Stones and brushwood must be kept out of the wheels inside a mower's left rubber track by a removable cover, 200 a year. With x rearward from the front wheel's axle and z up from the ground, the 80 mm radius wheels stand at x 0, 233, 466 and 699, z 103, and a 92 mm radius sprocket at (581, 255); four posts with M8 threads end 37 mm outside the track's edge at (52, 138), (316, 194), (316, 84) and (645, 145), and the cover must keep 10 mm from the moving track, 40 mm from the ground and within 55 mm of the track's edge. The 350 kg machine may lean on it on a 30 degree bank with 1,720 N.

A flat sheet on four posts would flap and catch on brush, so I fold a rim along every edge. The cover is 2 mm S235, laser-cut and folded on the brake.

The face has five straight sides: 745 mm long at the foot, with a peak at z 302 towards the sprocket. Straight sides are what the brake can fold. Each rim is 24 mm wide and slopes back at 45 degrees, so brush slides off it and the edge is stiff. The rims are mitred at the corners and need no welding.

They end about 19 mm from the track's edge, which leaves a gap for mud to drop out, and their lowest edge is 48 mm above the ground. Four 9 mm holes take the M8 screws, and the posts carry the 1,720 N: 430 N each if it bears evenly, or all of it on one if a trunk bears there, which is only 11 MPa in a 16 mm steel post. A stub that bears between the posts with the whole load will dent the sheet, since 2 mm of S235 gives way in bending at about 1,500 N. The sheet must be 3 mm, which holds about 3,300 N.

The top and rear of the sprocket, the last 56 mm of the rear wheel, and the top and first 18 mm of the front wheel stay bare, so this cover keeps most debris out, but stones can still get in there and it is not a full guard for hands. That misses the brief: the face's edges must move out by 20 mm at the front, 30 mm along the top, 50 mm behind the sprocket and 60 mm at the rear, to bring the rims past the wheels and the sprocket.

CAD program (CadQuery, mm):

```python
"""Left track cover. x runs to the rear from 335 mm behind the front wheel's axle, y up from the ground, z outward from the cover's outer face."""

import math
import cadquery as cq

CLEAR = {3: 3.4, 4: 4.5, 6: 6.6, 8: 9, 10: 11, 12: 13.5}
SHEET = 2  # thickness
COVER_RIM = 24
COVER_SLOPE = 45
COVER_FACE = [(-377, 68), (368, 68), (368, 138), (242, 302), (-377, 130)]
COVER_SCREWS = [(-283, 138), (-19, 194), (-19, 84), (310, 145)]


def bearing_to(a, b):
    return math.degrees(math.atan2(b[1] - a[1], b[0] - a[0]))


count, knee = len(COVER_FACE), 2 * SHEET
ways = [bearing_to(COVER_FACE[k], COVER_FACE[(k + 1) % count]) for k in range(count)]

cover = (
    cq.Workplane("XY")
    .polyline(COVER_FACE)
    .close()
    .pushPoints(COVER_SCREWS)
    .circle(CLEAR[8] / 2)
    .extrude(-SHEET)
)

for k, way in enumerate(ways):  # a bevelled rim on each edge, mitred at the corners
    length = math.dist(COVER_FACE[k], COVER_FACE[(k + 1) % count])
    flare = [
        COVER_RIM * math.cos(math.radians(COVER_SLOPE)) * math.tan(math.radians(turn % 360 / 2))
        for turn in (way - ways[k - 1], ways[(k + 1) % count] - way)
    ]
    strip = (
        cq.Workplane("XZ")
        .moveTo(0.5, SHEET)
        .rect(length - 1, SHEET, centered=False)
        .revolve(COVER_SLOPE, (0, 0), (1, 0))
    )
    rim = (
        cq.Workplane("XY")
        .workplane(offset=SHEET)
        .polyline([
            (0.5, 0),
            (0.5 - flare[0], -COVER_RIM),
            (length - 0.5 + flare[1], -COVER_RIM),
            (length - 0.5, 0),
        ])
        .close()
        .extrude(SHEET)
        .edges("|Z")
        .edges("<Y")
        .fillet(2)
        .rotate((0, 0, 0), (1, 0, 0), COVER_SLOPE)
    )
    fold = strip.union(rim).rotate((0, 0, 0), (0, 0, 1), way).translate((*COVER_FACE[k], -knee))
    cover = cover.union(fold)

result = cover
```
